This part is the lower hinge of the hydraulic cylinder that raises a lifting machine's boom. Two upright plates, 10 mm thick and 144 mm over their outsides, have 40 mm holes bored in line. Between them sits the cylinder's eye, 120 mm wide, with a greased bronze bush of 40 mm bore and 35 mm length in each end. The cylinder pushes with up to 118 kN and swings through 67° at each lift. The joint must turn in the bushes and never in the plates, and must come apart from outside for service. It gets rain and dust. One machine has one; 60 a year.

Each bush passes half the push, 59 kN, at its middle, 24.5 mm from the middle of the nearest plate. That bends the shank with 1.44 kN m, or 230 MPa at 39.9 mm diameter. Shear is only 47 MPa. 42CrMo4 takes this easily, and it can be induction hardened and ground to run in bronze, then zinc plated.

The shank is 144 mm long, so it ends flush with the far plate. A 68 × 6 mm head stops it on one side. An M10 thread, 19 mm deep, in the other end takes a cap and screw. The pin comes out only head first: with the cap and the head's screw off, a soft drift on the threaded end drives it out. The head is wide for one reason: it has a 6.6 mm hole 28 mm off the axis, where a screw into the plate keeps the pin from turning and wearing the plates. A shallow neck under the head lets the grinding wheel run out.

The part in CadQuery (millimetres):

```python
"""Lift foot pin."""

from math import radians, tan
import cadquery as cq

PIN_PLAY = 0.1
PITCH = {3: 0.5, 4: 0.7, 5: 0.8, 6: 1, 8: 1.25, 10: 1.5, 12: 1.75, 16: 2, 20: 2.5}
CLEAR = {3: 3.4, 4: 4.5, 5: 5.5, 6: 6.6, 8: 9, 10: 11, 12: 13.5, 16: 17.5, 20: 22}
PIN_HEAD = 6
PIN_LOCK = 8
POST_HALF = 72


def tapped(d, depth):
    """Blind tapped hole, up from the origin: the core is drilled three pitches deeper and ends in the drill's point."""
    core, floor = round(d - PITCH[d], 1) / 2, depth + 3 * PITCH[d]
    return (
        cq.Workplane("XZ")
        .polyline([(0, 0), (d / 2, 0), (d / 2, depth), (core, depth), (core, floor), (0, floor + core / tan(radians(59)))])
        .close()
        .revolve(360, (0, 0), (0, 1))
    )


d = 40
grip = 2 * POST_HALF
locked = True

r, head = (d - PIN_PLAY) / 2, d / 2 + (14 if locked else 7)
piece = (
    cq.Workplane("XZ")
    .polyline([
        (0, -grip), (r - 1, -grip), (r, -grip + 1), (r, -2), (r - 0.5, -2), (r - 0.5, 0),
        (head, 0), (head, PIN_HEAD - 1), (head - 1, PIN_HEAD), (0, PIN_HEAD),
    ])
    .close()
    .revolve(360, (0, 0), (0, 1))
    .cut(tapped(10, 19).translate((0, 0, -grip)))
)
if locked:
    piece = piece.cut(cq.Workplane("XY").center(0, d / 2 + PIN_LOCK).circle(CLEAR[6] / 2).extrude(PIN_HEAD))

result = piece
```
